When our rotary table is locked for cutting, a screw pushes this shoe against a drum under the platter. The lock must hold 60 N m and should draw the platter down on its seat, not only press it sideways. The screw gives about 4,850 N; count on a friction of 0.1.

Distances are from the platter's upright axis. The drum is 148 mm across, with a 120° vee running round it, 16 mm wide and 4 mm deep. The shoe slides in a level 14 mm housing bore, open toward the drum from about 82 mm. The bore's axis is 2 mm below the middle of the vee. The screw pushes through a shim at 100 mm. At 94 mm a 4 mm dog point comes up from below, to 4.3 mm from the bore's axis.

Seat and journal have mean radii of 92 and 34 mm. Travel is under 0.5 mm, in oil. Build 600 yearly.

A flat end would only push the platter sideways, so the shoe ends in a 120° wedge. Its bore lies 2 mm below the vee's middle, so only the lower flanks meet; the upper ones stay 2 mm apart. As the screw tightens, friction on the flank takes 5.7° off the slope's 30°, so 4,850 N becomes 4,850 × tan 24.3° = 2,200 N downward.

At a friction of 0.1 the flank, pressed with 5,300 N at 73 mm radius, holds 39 N m. The seat adds 20 and the journal 16, so about 75 N m against 60, to be tested.

The flat flank touches the round drum along a line under 6 mm long. That calls for 42CrMo4. The tip is blunted to 2 mm and stops 1.1 mm short of the vee's floor.

The body is turned to 13.96 mm, 28.9 mm long; wedge and slot are milled. The slot, 8 by 4.1 mm, lets the shoe slide on the dog point but keeps the wedge level.

The model, in CadQuery:

```python
"""Clamp shoe, stood on end: z runs outward from the platter's axis, x upward from the bore's axis."""

from math import radians, tan
import cadquery as cq

PLAY = 0.04
EDGE = 0.5
CLAMP_Z = -31
DRUM_D = 148
VEE_Z = CLAMP_Z + 2
VEE_W = 16
VEE_ANGLE = 120
PLUNGER_D, PLUNGER_TIP, PLUNGER_END = 14, 2, 100
GUIDE_AT = 94
GUIDE_SLOT = 8
GUIDE_DEPTH = 3
GUIDE_DOG = 4
WEDGE = tan(radians(VEE_ANGLE / 2))


def left(x, z):
    """A face that looks to -x, down in the table; its own x runs to -y, its y outward along the bore."""
    return cq.Plane(origin=(x, 0, z), xDir=(0, -1, 0), normal=(-1, 0, 0))


GUIDE_PLACE = left(GUIDE_DEPTH - PLUNGER_D / 2, GUIDE_AT)  # the guide slot's floor, 4 mm below the bore's axis

PLUNGER_START = DRUM_D / 2 - ((VEE_W - PLUNGER_TIP) / 2 - VEE_Z + CLAMP_Z) / WEDGE  # only its lower flank bears, and draws the platter down

shoe = (
    cq.Workplane("XY", origin=(0, 0, PLUNGER_START))
    .circle((PLUNGER_D - PLAY) / 2)
    .extrude(PLUNGER_END - PLUNGER_START)
    .edges("%CIRCLE")
    .chamfer(EDGE)
)

for side in (-1, 1):
    flank = (
        cq.Workplane("XZ")
        .polyline([
            (side * PLUNGER_TIP / 2, PLUNGER_START),
            (side * 10, PLUNGER_START),
            (side * 10, PLUNGER_START + (10 - PLUNGER_TIP / 2) / WEDGE),
        ])
        .close()
        .extrude(PLUNGER_D, both=True)
    )
    shoe = shoe.cut(flank)

guide = cq.Workplane(GUIDE_PLACE).slot2D(GUIDE_SLOT, GUIDE_DOG + 0.1, 90).extrude(GUIDE_DEPTH)

result = shoe.cut(guide)
```
